Sixteen reels of 8 mm tape have to stand in one removable magazine. Each reel is 180 mm in diameter, 11.4 wide and 130 g, but the lanes they feed are only 11 mm apart. Design the bin that holds them.

It lies loose on two 8 mm rods, 362 mm apart. Heights are from the rods' tops. The magazine is 181 mm wide inside. There is room for the bin 18 mm ahead of the front rod's axis and 15 behind the rear one's. Reels may sink to -50 and reach up to 150.

Seven loose dividers of 0.5 mm sheet, 22 mm apart, run from front to rear. Each hooks into the front at 16.5 to 36.5 high, and drops in at the rear from above. A 74 x 33 mm label goes on the front, centred 91.5 high. Someone may lean on the bin with 100 N. 600 a year.

Reels wider than their lanes can't stand in one row, so they stand in two, every other lane in each. That gives each reel 22 mm.

The bin is a box of 1.5 mm 5052 sheet, laser-cut, bent up on four sides and powder-coated. It is 180.4 mm wide. Each row has a window 156 mm long in the floor. A 180 mm reel sinks into it until its rim rests on both ends, about 44 mm below the rods' tops, and can't roll. Each window runs out through the bend of one side, so that the outermost reel isn't lifted by the radius.

There the side wall is still 37 mm high. With all 100 N on one side, in the middle of 362 mm, it sees 9 Nm, or 26 MPa. The front wall is 109.5 mm high for the label. Slits 1.5 mm wide take the dividers, and those at the rear are open at the top. The front also has four long slots.

CAD program (CadQuery, mm):

```python
"""Small reel bin. Its front is toward -y; the rods' tops are at z = 818.5, and their axes at y = -424 and -62."""

import math
import cadquery as cq

THIN = 1.5
MAGAZINE_IN = 90.5
BIN_Y, BIN_Z, BIN_TOP, BIN_SIDE, BIN_REAR = (-440, -50), 820, 928, 865, 850
DIVIDER_SLIT = 1.5
DIVIDER_TAB = (835, 855)
REEL_WINDOW = 78  # half of its window in the bin
REEL_ROWS = [(2.6, -335), (1.6, -148)]  # middle from the sprocket holes, y; 8 mm reels are wider than a lane, so they stand in two rows
BIN_WINDOWS = [(0, (-MAGAZINE_IN, 80)), (1, (-80, MAGAZINE_IN))]  # row, x; each runs out through a side's bend
LANE_X = -84
LANE_PITCH = 11
RELIEF = 0.6
BEND = 2 * THIN  # outside radius

DIVIDER_X = [LANE_X + LANE_PITCH * i + sum(middle for middle, _ in REEL_ROWS) / 2 + 1.5 * LANE_PITCH for i in range(0, 14, 2)]


def about(middle, size):
    return (middle - size / 2, middle + size / 2)


def block(x, y, z):
    """A box between the given limits."""
    return cq.Workplane("XY").box(x[1] - x[0], y[1] - y[0], z[1] - z[0], centered=False).translate((x[0], y[0], z[0]))


def wall(foot, out, width, height):
    """A wall with its bend, from the middle of the floor's edge; out is the way from the floor to the wall."""
    s = math.sqrt(0.5)
    inside = BEND - THIN
    return (
        cq.Workplane(cq.Plane(origin=foot, xDir=(out[0], out[1], 0), normal=(out[1], -out[0], 0)))
        .moveTo(0, 0)
        .threePointArc((BEND * s, BEND * (1 - s)), (BEND, BEND))
        .lineTo(BEND, height)
        .lineTo(inside, height)
        .lineTo(inside, BEND)
        .threePointArc((inside * s, BEND - inside * s), (0, THIN))
        .close()
        .extrude(width / 2, both=True)
    )


def reel_bin():
    """A box whose sides carry it from rod to rod. The reels stand in a window of its floor, between dividers that give way for reels up to 22.4 wide."""
    low = BIN_Z - THIN
    x = MAGAZINE_IN - 0.3 - BEND
    front, rear = BIN_Y[0] + BEND, BIN_Y[1] - BEND
    middle = (front + rear) / 2
    across, deep = 2 * (x - RELIEF), rear - front - 2 * RELIEF

    tray = (
        block((-x, x), (front, rear), (low, BIN_Z))
        .union(wall((0, front, low), (0, -1), across, BIN_TOP - low))
        .union(wall((x, middle, low), (1, 0), deep, BIN_SIDE - low))
        .union(wall((0, rear, low), (0, 1), across, BIN_REAR - low))
        .union(wall((-x, middle, low), (-1, 0), deep, BIN_SIDE - low))
    )
    for row, limits in BIN_WINDOWS:
        tray = tray.cut(block(limits, about(REEL_ROWS[row][1], 2 * REEL_WINDOW), (low, BIN_Z + 8)))
    for divider in DIVIDER_X:
        slit = about(divider, DIVIDER_SLIT)
        tray = tray.cut(block(slit, (BIN_Y[0], BIN_Y[0] + THIN), (DIVIDER_TAB[0] - 0.5, DIVIDER_TAB[1] + 4)))
        tray = tray.cut(block(slit, (BIN_Y[1] - THIN, BIN_Y[1]), (DIVIDER_TAB[0] - 0.5, BIN_REAR)))
    slots = (
        cq.Workplane("XZ", origin=(0, BIN_Y[0], 910))
        .rarray(128, 16, 2, 2)
        .rect(42, 4)
        .extrude(THIN + 0.5, both=True)
    )
    return tray.cut(slots)


result = reel_bin()
```
